The lowest piece of a laser hardening head faces the hot work from about 140 mm. It must catch spatter and reflected laser light before they reach the head, and be cheap to replace.

Looking along the beam, with its axis as datum: two 6 mm rods end at X ±19, Y 24, in one plane, each with an M3 thread in its end. They are the only support. The beam is about 12 mm wide at this level. The window holder to be protected stands above and covers X ±26, Y ±32. An air jet blows across the beam just above, and needs no passage through this piece.

The operator swaps it with a hex key. We need 300 a year, plus spares.

It has to throw back infrared laser light and spread heat quickly, and copper does both. A flat plate is all the shape it needs, so it is laser-cut from 3 mm sheet and left bare.

At 54 × 64 mm it covers the holder above, all but the tips of its four corners, with 1 mm to spare on each side in X. The hole for the beam is 24 mm, which leaves 6 mm all round: enough for a slightly misplaced plate, while most of the holder stays covered.

Two 3.4 mm holes take M3 screws into the rods. The rods stand to one side, so the plate overhangs by 56 mm. It weighs 54 × 64 × 3 mm less the hole, about 80 g, and two screws carry that easily. The corners are rounded by 4 mm, so seen along the beam the holder's square ones show by 1 mm. Spatter and light fan out from the beam's spot on the work, so the plate still shades them. With no bends or threads, a spare is only a cut blank.

The model, in CadQuery:

```python
"""Spatter shield. The beam's axis stands at X 156, Y 0, and the side toward the work is z = 0."""

import cadquery as cq

CLEAR = {3: 3.4, 4: 4.5, 5: 5.5, 6: 6.6, 8: 9, 10: 11, 16: 18}

BEAM = (156, 0)
RODS = [(BEAM[0] + u, 24) for u in (-19, 19)]

result = (
    cq.Workplane("XY")
    .center(*BEAM)
    .rect(54, 64)
    .extrude(3)
    .edges("|Z")
    .fillet(4)
    .faces(">Z")
    .workplane(origin=(0, 0, 3))
    .pushPoints([BEAM])
    .hole(24)
    .pushPoints(RODS)
    .hole(CLEAR[3])
)
```
